Two ABS shells meet at the front of a round robot body, and the joint between them is open. This part closes it from behind, keeps both edges in line and carries a trim strip that fills the gap.

Radii are from the body's axis, heights from the floor.
- Both shells are formed, and true only on their outer face, at 189 mm radius. Their wall is 3 mm on average and runs from 2 to 5 mm, so their inner radius of 186 mm is a mean.
- The lower shell ends at a plane that crosses the axis at 589 mm and rises 23 degrees to the rear.
- The upper shell begins at a plane that crosses it at 594 mm and rises 18 degrees.
- The trim lies against this part from 186 mm radius outward.
- Two hooks on the upper shell reach down inside, their outer faces at 183.3 mm radius.
- A camera at front centre reaches up to 510 mm where it comes close to the shell.

The part covers the front half only. A hand may press on the joint with 100 N. Indoors, 200 a year.

Between the shells at 186 mm and the hooks at 183.3 mm there are 2.7 mm. On the mean wall a 2 mm strip fits, with 0.15 mm outside for adhesive and about 0.5 mm inside for the hooks. But the strip follows the lower shell's wall and the hooks follow the upper one's: where the lower wall is over 0.5 mm thicker than the upper, the hooks jam. So I ask the shells' designer to have both walls brought to 3 mm, within 0.2 mm, for 10 mm from each edge and under the hooks, before anything is bonded there: thick places milled from inside, thin ones built up with adhesive. At worst the hooks then have 0.1 mm left. Where the upper wall is 0.4 mm the thicker, it overlaps the strip by 0.25 mm: the two must spring apart, and the edges may be that much out of line.

It reaches 8 mm past each shell's edge, to be bonded to the lower shell and to back the upper one. At the sides, 100 N on the upper edge act about 9 mm above the lower one. Spread over 60 mm of strip, that is 900 / 40 = 23 MPa, and ABS yields near 40.

Further forward the shells' edges part. At 30 degrees from the middle they are 21 mm apart, against 5 mm at the sides, so the 100 N act 25 mm above the lower one, and the same sum gives 2500 / 40 = 63 MPa: as drawn, the strip alone yields there. So I ask the trim's designer to have the trim, 2.5 mm thick, glued to the lower shell's edge too, across the 0.3 mm between them, and not only to the strip. Both then bend as one, about 4.5 mm thick, at 2500 / 202 = 12 MPa.

Over the camera, which is 64 mm wide, a notch 72 mm wide goes up to 512 mm, 2 mm above the camera. The strip has no lower lap there. The trim's glued edge is alone, 2.5 mm thick, and the same sum gives 2750 / 62.5 = 44 MPa, too much unless the laps beside the notch help. A level cut at 512 mm right across would leave them only 3 mm high at 20 degrees from the middle; the notch leaves them the full 8 mm.

Strip and trim bridge the notch together, 4.5 mm thick and 20 mm high. Without any help from the glued edge, 100 N spread over 60 mm bend this bridge at 1050 / 67 = 16 MPa, and twist each end of it at 1375 / 115 = 12 MPa in shear, where ABS yields near 23. Over 30 mm of each lap, the sum for strip and trim gives 2750 / 202 = 14 MPa. So the laps can hold the push as long as the trim stays glued to the lower shell beside the notch. But the glued edge may crack before they take it over, and if the crack runs on past the notch, the strip alone bears 2750 / 40 = 69 MPa and yields; the 100 N must be tested there.

The shape is a half cylinder between two slanted cuts, with one notch. So I laser-cut it flat from ABS sheet and roll it hot, with no mould. ABS bonds readily to the shells and the trim.

The model below has only the strip, drawn for walls of 3 mm along the joint. It lacks both the work on the shells' walls and the trim glued to the lower shell's edge: until the first is done the hooks can jam, and until the second is done the strip yields in front.

CAD program (build123d, mm):

```python
"""Front waist band. Lies behind the edges of the lower and the upper shell, and clears the camera."""

import math
from build123d import *

WALL = 3  # ABS; of a formed shell it is the mean, and the spread goes to the inside; along this joint both walls must be worked to it
BOND = 0.15  # least glue line; gap-filling methacrylate
SEAM = 0.6  # gap between the front and the rear half
BODY_R = 189
WAIST_Z = 589  # the seams' heights are those on the centre line
WAIST_TILT = 23
CRESCENT_Z = 594
CRESCENT_TILT = 18
TONGUE_H = 8
TONGUE_T = 2
CAMERA_CLEAR_Z = 512
CAMERA_NOTCH = (72, 50, 3)  # width, height, corner radius; the camera is 64 wide
UP = (Align.CENTER, Align.CENTER, Align.MIN)
FAR = 600


def sin(degrees):
    return math.sin(math.radians(degrees))


def cos(degrees):
    return math.cos(math.radians(degrees))


def slanted(z, tilt):
    """A plane through the centre line at z, rising toward the rear."""
    return Plane((0, 0, z), x_dir=(1, 0, 0), z_dir=(0, -sin(tilt), cos(tilt)))


def half(front):
    """The cutting plane of a shell's half; what lies on its normal's side stays."""
    return Plane((0, -SEAM / 2 if front else SEAM / 2, 0), z_dir=(0, -1 if front else 1, 0))


def upper_seam(front):
    return slanted(CRESCENT_Z, CRESCENT_TILT if front else WAIST_TILT)


front = True
r = BODY_R - WALL - BOND - TONGUE_T
t = TONGUE_T
front = front
lower = slanted(WAIST_Z, WAIST_TILT).offset(-TONGUE_H)
upper = upper_seam(front).offset(TONGUE_H)
floor = CAMERA_CLEAR_Z

with BuildPart() as former:
    Cylinder(r, 2 * FAR, rotation=(0, 0, 90 if front else -90), align=UP)
    split(bisect_by=lower)
    split(bisect_by=upper, keep=Keep.BOTTOM)
    split(bisect_by=half(front))
    with BuildSketch(Plane.XZ):  # over the camera only: the strip laps the lower shell on both sides of it
        with Locations((0, floor)):
            RectangleRounded(*CAMERA_NOTCH, align=(Align.CENTER, Align.MAX))
    extrude(amount=FAR, mode=Mode.SUBTRACT)
with BuildPart() as strip:
    thicken(former.faces().filter_by(GeomType.CYLINDER).sort_by(SortBy.AREA)[-1], t)  # not the notch's corners

result = strip.part
```
